Design the panel that closes the rear of a pallet truck's body around its moving fork carriage. Heights are from the floor and widths from the centre. The body's end is 385 mm to each side from height 45 up to 374, then leans in to 248 at 736; those two corners have radii of 150 and 50 mm. The carriage passes through the panel's plane. At full lift its widest part is 300 mm to each side and reaches height 285, and narrower brackets within 170 mm reach 462. Another carriage plate runs 3 mm in front of the panel; its upper edge, 210 mm to each side, rises from height 560 to 680. M5 threads await at (±345, 75), (±345, 170), (±150, 711) and (±262, 660). Electronics inside need a way out for warm air. The panel carries no load but handling, and comes off for service. Yearly need: 150.

The panel has to stay flat, because a plate moves 3 mm in front of it. I cut it from 2 mm DC01 sheet by laser, with no bends, and let eight screws through 5.5 mm holes hold it against the body. The laser leaves the cut edges sharp, and hands meet them at each service, so all of them are broken by 0.3 mm on both faces after cutting.

Its outer edge follows the body's end exactly, so it covers the cut ends of the sheets there. The opening follows the carriage. It is 305 mm to each side up to height 330, which leaves 5 mm beside the widest part, then narrows to 225 at height 490. That clears the raised brackets by 28 mm and keeps a deep band of sheet across the top.

Fourteen upright slots, 60 x 4 mm at a pitch of 14 mm, let warm air out high up, centred at height 640. Their width is set by the carriage plate, whose upper edge sweeps past them 5 mm behind the panel's outer face. ISO 13857 asks for 10 mm behind a 6 mm slot, so a fingertip could be caught there; behind a 4 mm slot 2 mm is enough. The slots narrow to their 4 mm inside the broken edge, 4.7 mm from the plate. Their area is 3310 mm2, where nine slots of 6 mm would give 3170 mm2.

With the forks up, the plate stands in front of all the slots. The air then has to come over its upper edge through the 3 mm gap, about 1260 mm2 against the 3310 mm2 of the slots.

The model, in CadQuery:

```python
"""Back panel."""

import cadquery as cq

SIDES = (-1, 1)  # either side of the centre
CLEAR = {3: 3.4, 4: 4.5, 5: 5.5, 6: 6.6, 8: 9, 10: 11, 12: 13.5}  # ISO 273, medium
HALF = 385
TOP = 736
SHOULDER_Y, SHOULDER_R, KNEE_Z, KNEE_R = 248, 50, 374, 150
SKIRT_LOW = 45
SHELL_T = 2
EDGE_BREAK = 0.3  # chamfer on the cut edges, which hands meet at each service
CORNER_SCREW = (262, 660)
BACK_SCREWS = [(s * y, z) for s in SIDES for y, z in ((345, 75), (345, 170), (150, 711))]


def mirrored(*half):
    """An outline that is symmetric about its second axis, from its right half."""
    return [*half, *[(-c[0], *c[1:]) for c in reversed(half)]]


def outline(*points):
    """A plate of closed outline; a third number is that corner's radius."""
    plate = cq.Workplane("YZ").polyline([p[:2] for p in points]).close().extrude(SHELL_T)
    for p in points:
        if len(p) > 2 and p[2]:
            corner = cq.selectors.NearestToPointSelector((SHELL_T / 2, p[0], p[1]))
            plate = plate.edges(corner).fillet(p[2])
    return plate


BACK_PLACES = [*BACK_SCREWS, *[(s * CORNER_SCREW[0], CORNER_SCREW[1]) for s in SIDES]]

part = outline(
    *mirrored(
        (225, 490, 20),
        (305, 330, 20),
        (305, SKIRT_LOW),
        (HALF, SKIRT_LOW),
        (HALF, KNEE_Z, KNEE_R),
        (SHOULDER_Y, TOP, SHOULDER_R),
    )
)
screw_holes = cq.Workplane("YZ").pushPoints(BACK_PLACES).circle(CLEAR[5] / 2).extrude(SHELL_T)
slots = (
    cq.Workplane("YZ", origin=(0, 0, 640))
    .rarray(14, 1, 14, 1)
    .slot2D(60, 4, 90)  # no wider: the carriage plate passes 5 behind the outer face
    .extrude(SHELL_T)
)
part = part.cut(screw_holes).cut(slots)

result = part.faces("|X").edges().chamfer(EDGE_BREAK)
```
